- Front of a small camera head on a drone's mast; it carries a stereo camera and closes the head.
- The head's shell is a box, open in front, 28 mm wide and 80 mm high outside, with 2 mm walls. Datum: its lower edge, on the centre line.
- Bosses in the shell for 2.9 mm tapping screws: 5 and 75 mm up.
- The camera is a board of 56 x 20 mm, 9 mm thick, that lies against the back of this part. Its two lenses, 9 mm across, stand 2.5 mm forward, at 19 and 61 mm up.
- The lenses must not be shaded or knocked.
- The camera weighs 16 g. Humid air with spray drift.
- 5 a year.

At five a year this small plate is printed from PA12 powder, which needs no tool and is tough enough for a knock against a shelf.

It covers the shell's whole front, 80 x 28 mm, so its edge rests on the shell's walls. The thickness of 3 mm follows from the lenses: they stand 2.5 mm forward, so they end 0.5 mm behind the front face. That protects the glass when the head is laid on its face, and is too shallow to shade the view.

The lens holes are 9.4 mm, which allows for the roughness of printed bores, and they locate the camera while it is glued on from behind. The screw holes are 3.4 mm, 70 mm apart, and clear the 2.9 mm tapping screws. A 1 mm chamfer runs round the front edge. The face and its camera come off together with two screws.

The part in CadQuery (millimetres):

```python
"""Head face. z looks forward, -x is up."""

import cadquery as cq

M3_CLEAR = 3.4
PRINT_PLAY = 0.4
HEAD_W = 28
HEAD_H = 80
HEAD_FACE = 3
HEAD_SCREWS = (5, 75)
HEAD_EYES = (19, 61)
EYE_D = 9

result = (
    cq.Workplane("XY")
    .box(HEAD_H, HEAD_W, HEAD_FACE, centered=(True, True, False))
    .translate((-HEAD_H / 2, 0, 0))
    .faces(">Z")
    .edges()
    .chamfer(1)
    .faces(">Z")
    .workplane(origin=(0, 0, HEAD_FACE))
    .pushPoints([(-z, 0) for z in HEAD_SCREWS])
    .hole(M3_CLEAR)
    .faces(">Z")
    .workplane(origin=(0, 0, HEAD_FACE))
    .pushPoints([(-z, 0) for z in HEAD_EYES])
    .hole(EYE_D + PRINT_PLAY)
)
```
